The petrol tank shares a steel bay with batteries and computers. Design the partition that gives it a room of its own, so that vapour can't reach the electrics.

Datum: x forward from the bay's rear wall, y outward from the vehicle's centreline, z up from the floor. The floor's inner edge is at y = 89, and the tank's fixings begin at y = 103. The outer wall's inner face is at y = 513. Two cross bearers fill z = 302 to 342, at x = -35 to 5 and x = 415 to 455; the front one's underside is flat from x = 420 to 450. The deck's underside is at z = 342. A bar 40 wide and 25 deep hangs under it, centred on x = 233.

The walls and floor are 2 to 3 mm welded steel. There's no load beyond vibration. 100 a year.

Two sides of the room are missing, the inner one and the front. I make both from one sheet with a single fold, so the corner between them has no seam to leak. It is 2 mm S355, laser-cut and folded to a 3 mm inside radius. That welds readily to the walls and floor round it.

The long side stands at y = 92 to 94, on the floor's edge and 9 mm clear of the tank's fixings. It rises between the bearers to the deck at z = 342. The front leg stops at z = 302, because it meets the underside of the front bearer, just inside the flat.

A notch lets the deck's bar through with 1 mm to spare all round. The deck has to come off, so that gap and the top edge are sealed with mastic; the steel edges are welded. Above the front leg and the bay's rear wall the bearers close the room, and the deck is only screwed down on them. Both joints need mastic too, from the sheet to the outer wall, or vapour can creep over the front bearer, or round the sheet's end at the rear one, to the electrics. The sheet has no holes: hoses and drains leave the room elsewhere.

The model, in FreeCAD:

```python
"""Tank wall. It shuts the tank off from the electrics; the room drains and breathes through the floor, and its seams to the deck are sealed with mastic.
The long side is drawn flat in XY: X runs forward from the rear axle (the bay's rear wall is at X = 1035), Y up from the ground (the floor is at Y = 468),
and Z toward the vehicle's centreline (Z = 0 is the brief's y = 93)."""

import FreeCAD as App
import Part
from FreeCAD import Vector


BOX_CORNER = 5
BEND_R = 1.5  # inside radius of a fold, in thicknesses
BOX = (40, 40, 3)
KEEL_BOX = (60, 50, 3)
HALF = BOX[0] / 2
FLOOR_Z = 405
KEEL_TOP = FLOOR_Z + KEEL_BOX[0]
STATION_PITCH = 450
STATIONS = [1020 + k * STATION_PITCH for k in range(4)]
DASH_X = STATIONS[-1]
SIDE_Y = 535
WAIST_Z = 790
SIDE_IN = SIDE_Y - HALF
SHEET_T = 3
WALL_T = 2
PAN_Z = KEEL_TOP + SHEET_T
TANK_WALL_Y = 93
END_WALL_XS = (STATIONS[0] + HALF - WALL_T / 2 - BOX_CORNER, DASH_X - HALF + WALL_T / 2 + BOX_CORNER)
TANK_FRONT_X = STATIONS[1] - HALF + WALL_T / 2 + BOX_CORNER
DECK_Z = WAIST_Z + HALF
DECK_SEAMS = (963, 1268, 1940, 2347)
SEAM_BAR = (40, 25)


def slab(corners, z0, z1):
    points = [Vector(x, y, z0) for x, y in corners]
    return Part.Face(Part.makePolygon(points + points[:1])).extrude(Vector(0, 0, z1 - z0))


t, under = WALL_T, WAIST_Z - HALF
x0, x1, front = END_WALL_XS[0] + t / 2, TANK_FRONT_X - (BEND_R + 0.5) * t, SIDE_IN - t - TANK_WALL_Y - (BEND_R + 0.5) * t
(a, b), (n0, n1), bar = (STATIONS[0] + HALF, STATIONS[1] - HALF), (DECK_SEAMS[1] + s * (SEAM_BAR[0] / 2 + 1) for s in (-1, 1)), DECK_Z - SEAM_BAR[1] - 1
wall = slab([(x0, PAN_Z), (x1, PAN_Z), (x1, under), (b, under), (b, DECK_Z), (n1, DECK_Z), (n1, bar), (n0, bar), (n0, DECK_Z), (a, DECK_Z), (a, under), (x0, under)], -t / 2, t / 2)

# The front edge folds toward -Z
hinge_z = -t / 2 - BEND_R * t
rim = Part.Face(Part.makePolygon([
    Vector(x1, PAN_Z, -t / 2),
    Vector(x1, under, -t / 2),
    Vector(x1, under, t / 2),
    Vector(x1, PAN_Z, t / 2),
    Vector(x1, PAN_Z, -t / 2),
]))
bend = rim.revolve(Vector(x1, 0, hinge_z), Vector(0, 1, 0), 90)
flange = Part.makeBox(t, under - PAN_Z, front, Vector(x1 + BEND_R * t, PAN_Z, hinge_z - front))

result = wall.multiFuse([bend, flange]).removeSplitter()
Part.show(result)
```
